- Joins a bought wheel to the spindle of a drill gearmotor on a combat robot.
- Datum: the spindle's shoulder, outward positive.
- Spindle: a 12 mm journal up to the shoulder, then a 3/8-24 UNF thread 13 mm long.
- Wheel: plastic core, bore 15.37 mm, from -0.6 to +24.8 mm, with a recess 31 mm across and 4.3 mm deep round each end of the bore. It must not slip on the hub or slide inward.
- A retaining washer, 25.4 mm across, is pulled against the outer end by a left-hand M5 screw in the spindle. It should clamp metal, not plastic.
- Room inboard: a fixed face at -10.5 mm with a 14 mm hole, and two screw heads reaching -8.1 mm at 8 to 14 mm from the axis.
- Loads: 790 N across the axis at +12.1 mm; 6.4 N m in both directions; 2,600 N inward from the washer.
- Two a year.

The wheel's side load should bend the thick journal, not the threaded stub. So the hub reaches back over the journal with a 12.03 mm counterbore, 9.4 mm long, partly in a 15 mm collar. The collar ends 1.1 mm short of the fixed face, inside the ring of screw heads.

The counterbore's floor stops on the shoulder. In a side ram it carries 2,600 N on 42 mm², or 62 MPa, which 6061-T6 takes. Torque one way tightens the hub on its thread. The other way, which is forward on the right wheel and reverse on the left, would unscrew it, but the washer then drags the left-hand screw tighter, and that holds the hub. With friction of 0.15 in both threads, 6.4 N m pulls the screw with about 4.4 kN; a class 8.8 M5 bears 8.2 kN.

The barrel is turned to 15.42 mm, 0.05 mm over the wheel's bore, and knurled. Its crests bite into the plastic and carry the torque. It stands 0.2 mm beyond the wheel, so the washer meets metal. At the barrel's thinnest section a landing gives 10 N m, about 44 MPa.

A 4.8 mm flange stops the wheel from sliding inward. It is hexagonal only because the bar is; its corners, 29.3 mm across, clear the wheel's 31 mm recess. Counterbore and thread are cut in one chucking to keep them in line.

The model, in build123d:

```python
"""Hub. Its barrel is knurled and pressed into the wheel. The counterbore is a close fit on the spindle's journal, and its floor stops on the shoulder. z = 0 is the flange's inboard face, 5.4 mm inboard of the shoulder, and z points outward."""

from build123d import *

CORE_HUB_LENGTH = 25.4
HUB_HEXAGON, HUB_FLANGE, HUB_DIAMETER = 25.4, 4.8, 15.42  # the barrel is 0.05 tight in the wheel before it is knurled
HUB_PROUD = 0.2  # of the barrel beyond the wheel, so that the washer clamps metal
HUB_COLLAR, HUB_COLLAR_LENGTH, HUB_PLAY, HUB_COUNTERBORE_DEPTH, HUB_CHAMFER = 15, 4, 0.03, 5.4, 0.5
HUB_LENGTH = HUB_FLANGE + CORE_HUB_LENGTH + HUB_PROUD
SPINDLE_DIAMETER = 12
SPINDLE_THREAD = 9.525
HUB_COUNTERBORE = SPINDLE_DIAMETER + HUB_PLAY
ON_BASE = (Align.CENTER, Align.CENTER, Align.MIN)
UNDER = (Align.CENTER, Align.CENTER, Align.MAX)

with BuildPart() as hub:
    with BuildSketch():
        RegularPolygon(HUB_HEXAGON / 2, 6, major_radius=False)
    extrude(amount=HUB_FLANGE)
    Cylinder(HUB_DIAMETER / 2, HUB_LENGTH, align=ON_BASE)  # without the knurl's crests, which bite into the wheel
    chamfer(hub.edges().group_by(Axis.Z)[-1], HUB_CHAMFER)
    Cylinder(HUB_COLLAR / 2, HUB_COLLAR_LENGTH, align=UNDER)
    Hole(SPINDLE_THREAD / 2)  # 3/8-24 UNF
    with Locations((0, 0, HUB_COUNTERBORE_DEPTH)):
        Cylinder(HUB_COUNTERBORE / 2, HUB_COUNTERBORE_DEPTH + HUB_COLLAR_LENGTH, align=UNDER, mode=Mode.SUBTRACT)
    chamfer(hub.edges().group_by(Axis.Z)[0].sort_by(SortBy.RADIUS)[0], HUB_CHAMFER)

result = hub.part
```
